- What it does: pulls a gauge's pointer spindle steadily one way, so that play in teeth and pivots never shows.
- Datum: spindle axis at (0, 0).
- Inner end: in a notch of a 7 mm collet on the spindle. The notch runs in from the rim on the +x side, with one wall at y = -0.3 to lie against.
- Outer end: held on a fixed pillar, 3.5 mm in diameter, centred at (-12.5, 0).
- Motion: from rest the spindle turns clockwise, seen from +z, by 266° at full scale and 307° at the overload stop.
- Torque: at least 0.02 N mm at rest, never above 0.08 N mm. More would only add friction.
- Turns must not touch at rest.
- Height along the spindle: 1 mm at most.
- Works in glycol; 20,000 a year.

The torque must stay low over almost a full turn, which calls for a long, thin strip. Phosphor bronze of 0.1 x 0.3 mm is coiled in 15 half turns whose radii grow from 4.4 to 10.7 mm, 356 mm in all.

Its stiffness is 110,000 × 0.3 × 0.1³ / 12 = 2.75 N mm². The coils are formed a little open, so that fitting winds the spring half a turn. That gives 2.75 × π / 356 = 0.024 N mm at rest, 0.060 at full scale and 0.066 at the overload stop. Bending stress at full scale is 0.06 / (0.3 × 0.1² / 6) = 120 MPa, low for this metal.

Neighbouring turns stand 0.8 mm apart at rest. A short straight leg lies against the collet's notch wall, and a half-round hook wraps the pillar. Both ends are soldered.

The part in FreeCAD (millimetres):

```python
"""Hairspring, drawn as fitted at rest, wound half a turn from the shape it is formed to."""

import FreeCAD as App
import Part
from FreeCAD import Vector
import math

PILLAR_D = 3.5
HAIR_T, HAIR_H, HAIR_R, HAIR_PITCH, HAIR_ARCS, HAIR_BEND = 0.1, 0.3, 4.4, 0.9, 15, 0.35
COLLET_D = 7
NOTCH = 0.9
HOOK_R = (PILLAR_D + HAIR_T) / 2
HAIR_RADII = [HAIR_R + i * HAIR_PITCH / 2 for i in range(HAIR_ARCS)]
HAIR_TIP = Vector(COLLET_D / 2 - NOTCH, -HAIR_BEND, 0)


def hair_side(d):
    """A leg out of the collet's notch, half turns that grow evenly, and a hook bent outward round the pillar on -x.

    The line runs d to the right of the hair's middle.
    """
    bend_x = HAIR_R - HAIR_BEND
    bend_r = HAIR_BEND + d
    corner = Vector(bend_x, -bend_r, 0)
    middle = Vector(bend_x + bend_r * math.sqrt(0.5), -bend_r * math.sqrt(0.5), 0)
    edges = [
        Part.makeLine(HAIR_TIP - Vector(0, d, 0), corner),
        Part.Arc(corner, middle, Vector(bend_x + bend_r, 0, 0)).toShape(),
    ]
    x, side = HAIR_R, 1
    # the hook turns the other way, so its radius is negative
    for r in [*HAIR_RADII, -HOOK_R]:
        centre = x - side * r
        reach = side * (r + d)
        edges.append(Part.Arc(
            Vector(centre + reach, 0, 0),
            Vector(centre, side * abs(r + d), 0),
            Vector(centre - reach, 0, 0),
        ).toShape())
        x, side = centre - side * r, -side
    return edges


outer = hair_side(HAIR_T / 2)
inner = hair_side(-HAIR_T / 2)
hook_end = Part.makeLine(outer[-1].Vertexes[-1].Point, inner[-1].Vertexes[-1].Point)
tip_end = Part.makeLine(inner[0].Vertexes[0].Point, outer[0].Vertexes[0].Point)

profile = Part.Face(Part.Wire([*outer, hook_end, *reversed(inner), tip_end]))
spring = profile.translated(Vector(0, 0, -HAIR_H / 2)).extrude(Vector(0, 0, HAIR_H))

result = spring
Part.show(result)
```
